Spilled gravy can run across the flat aluminium cover of a heating unit and drip through its air outlet on to the heater. We need a barrier round that outlet.

Take the centre of the outlet as datum. It is a field of slots, 342.5 mm wide and 21 mm front to back. An air tunnel hangs above it, with its foot 8.5 mm over the cover; the tunnel is 360 mm wide and its front face is 13 mm in front of the datum. The cover ends 22 mm behind the datum, where it is bent down with an outside radius of 3.5 mm; a seal presses on that flange from behind, below the cover's top.

The unit slides in and out under a sill 10 mm above the cover. Air leaves the slots well above 90 °C, and the barrier mustn't throttle it. It must be fixed without gaps at its foot. One per unit, 2,500 a year.

Height comes first: the barrier must pass under the sill at 10 mm and the tunnel at 8.5 mm. I make it 7 mm, which leaves 1.5 mm under the tunnel.

In plan it is a frame of 360 x 29 mm. It matches the tunnel's width and front face, so the air passes straight from one into the other. At the back it stops 6 mm short of the cover's edge, which leaves 2.5 mm of flat for the weld before the bend begins. Inside, 356 x 25 mm clears every slot.

It is bent from 7 x 2 mm strip of aluminium 5052, which can be welded to the aluminium cover and stands the hot air. Bending a strip wastes far less sheet than cutting a frame out of plate. The corners have a 6 mm inside radius, three times the thickness. The ends meet in the middle of a long side, and the weld round the foot closes that seam as well.

CAD program (FreeCAD, mm):

```python
"""Outlet collar. Its foot is on z = 0 and its front toward -y; the origin is the frame's centre, 1.5 mm behind the outlet's centre."""

import FreeCAD as App
import Part
from FreeCAD import Vector

SEAM = 0.2
DUCT_W = 360
COLLAR_H, COLLAR_T, COLLAR_R = 7, 2, 7  # collars keep spills out of the cover's openings, and pass under the sill
OUTLET_COLLAR = (DUCT_W, 29)
size = OUTLET_COLLAR


def rounded_block(width, depth, radius):
    block = Part.makeBox(width, depth, COLLAR_H, Vector(-width / 2, -depth / 2, 0))
    upright = [e for e in block.Edges if e.BoundBox.ZLength > COLLAR_H / 2]
    return block.makeFillet(radius, upright)


opening = rounded_block(size[0] - 2 * COLLAR_T, size[1] - 2 * COLLAR_T, COLLAR_R - COLLAR_T / 2)
seam = Part.makeBox(SEAM, size[1], COLLAR_H, Vector(-SEAM / 2, -size[1], 0))

collar = rounded_block(size[0], size[1], COLLAR_R + COLLAR_T / 2).cut(opening).cut(seam)

result = collar
Part.show(result)
```
